- Drives an alternator from an engine's 169 mm (datum diameter) crank pulley by one ISO 4183 section A belt, 13 × 8 mm.
- The engine runs from 800 to 2,400 rpm. The alternator should turn as fast as possible at idle, but at most 6,600 rpm; 20% overspeed must do no harm.
- Datum: the belt's middle plane.
- Shaft: 16.95 mm across from about 4 mm ahead of the datum rearward. Ahead of that is an M16 × 1.5 thread, which ends 20.25 mm ahead. Spring washer and nut take 11.5 mm; the washer is 24.4 mm across.
- Key: half-moon, 4 mm wide, standing 1.5 mm out of the shaft over about 15 mm.
- Behind, a 96 mm sheet-steel fan has its front face 11.25 mm from the datum and is clamped by this part.
- Belt pull 500 N, torque 3.8 N m; dusty open air.
- Yearly need: 30,000.

Top speed fixes the diameter. At 2,400 engine rpm the datum diameter must be at least 169 × 2,400 / 6,600 = 61.5 mm. A groove 13 mm wide at the rim, with 34° flanks, is 11 mm wide at that diameter when the outside is 68 mm. Anything larger would slow the alternator at idle.

Grey iron resists a dusty belt well. At 7,920 rpm the rim runs at 28 m/s, which iron stands. It is sand cast, and the groove and bore are turned.

- **The groove is 14 mm deep,** 6 mm more than the belt, so the belt wedges on its flanks and never bottoms.
- **The hub's front is sunk 4 mm.** Flush with the rim, it would push the nut 1 mm past the shaft's end.
- **The hub stands 1.5 mm behind the rim,** so only the hub touches the fan.
- **A dish behind** takes out iron between hub and rim.
- **The broached keyway** takes 3.8 N m / 8.5 mm = 450 N, about 20 MPa on the key's side.

The model, in OpenSCAD:

```openscad
// Pulley. z runs rearward from the rim's front face; the belt's middle plane lies at z = 9.75.
// PULLEY_FRONT and FAN_AT are places along the alternator's shaft, from a zero of their own; only their difference, 21 mm from the rim's front to the fan, counts here.

$fn = 180;

LEAD_IN = 0.5;
FRONT_BEARING = [17, 40, 12];
KEY_WIDTH = 4;
KEYWAY_TO = 10.3;
BELT_WIDTH = 13;
GROOVE_ANGLE = 34;
LIP_ROUND = 0.5;
ROOT_ROUND = 0.8;
PULLEY_D = 68;
PULLEY_FRONT = -37.5;
PULLEY_WIDTH = 19.5;
PULLEY_DEPTH = 14;
DISH_R = 28;
DISH_FLOOR_R = 19;
DISH_DEPTH = 4;
DISH_ROUND = 6;
PULLEY_HUB_D = 27;
REAR_DISH_DEPTH = 5.5;
FAN_AT = -16.5;
eps = 0.01;

function xy(corner) = [corner[0], corner[1]];
function unit(v) = v / norm(v);

// The arc of a radius that rounds corner b on the way from a to c.
function arc(a, b, c, radius) =
    let (
        u = unit(a - b),
        v = unit(c - b),
        half = acos(u * v) / 2,
        centre = b + unit(u + v) * radius / sin(half),
        from = b + u * radius / tan(half) - centre,
        start = atan2(from[1], from[0]),
        turn = sign(cross(v, u)) * (180 - 2 * half),
        steps = ceil($fn * abs(turn) / 360)
    )
    [for (i = [0:steps]) centre + radius * [cos(start + turn * i / steps), sin(start + turn * i / steps)]];

// A closed profile through corners [x, y]; a third number rounds that corner.
module outline(corners) {
    n = len(corners);
    polygon([
        for (i = [0:n - 1])
            each len(corners[i]) == 3
                ? arc(xy(corners[(i + n - 1) % n]), xy(corners[i]), xy(corners[(i + 1) % n]), corners[i][2])
                : [corners[i]]
    ]);
}

// From the rim to the hub; it stays as cast.
function pulley_rear_dish() =
    let (hub = PULLEY_HUB_D / 2, floor_z = PULLEY_WIDTH - REAR_DISH_DEPTH)
    [
        [PULLEY_D / 2 - 2.5, PULLEY_WIDTH],
        [hub + 4.5, floor_z, 3],
        [hub + 0.3, floor_z, 2],
        [hub, FAN_AT - PULLEY_FRONT]
    ];

r = PULLEY_D / 2;
bore = FRONT_BEARING[0] / 2;
middle = PULLEY_WIDTH / 2;
top = BELT_WIDTH / 2;
root = top - PULLEY_DEPTH * tan(GROOVE_ANGLE / 2);
hub_end = FAN_AT - PULLEY_FRONT;

difference() {
    rotate_extrude()
        outline([
            [bore, DISH_DEPTH],
            [DISH_FLOOR_R, DISH_DEPTH, DISH_ROUND],
            [DISH_R, 0],
            [r, 0, LIP_ROUND],
            [r, middle - top, LIP_ROUND],
            [r - PULLEY_DEPTH, middle - root, ROOT_ROUND],
            [r - PULLEY_DEPTH, middle + root, ROOT_ROUND],
            [r, middle + top, LIP_ROUND],
            [r, PULLEY_WIDTH, LIP_ROUND],
            each pulley_rear_dish(),
            [bore + LEAD_IN, hub_end],
            [bore, hub_end - LEAD_IN]
        ]);
    translate([0, -KEY_WIDTH / 2, 0])
        cube([KEYWAY_TO, KEY_WIDTH, hub_end + eps]);
}
```
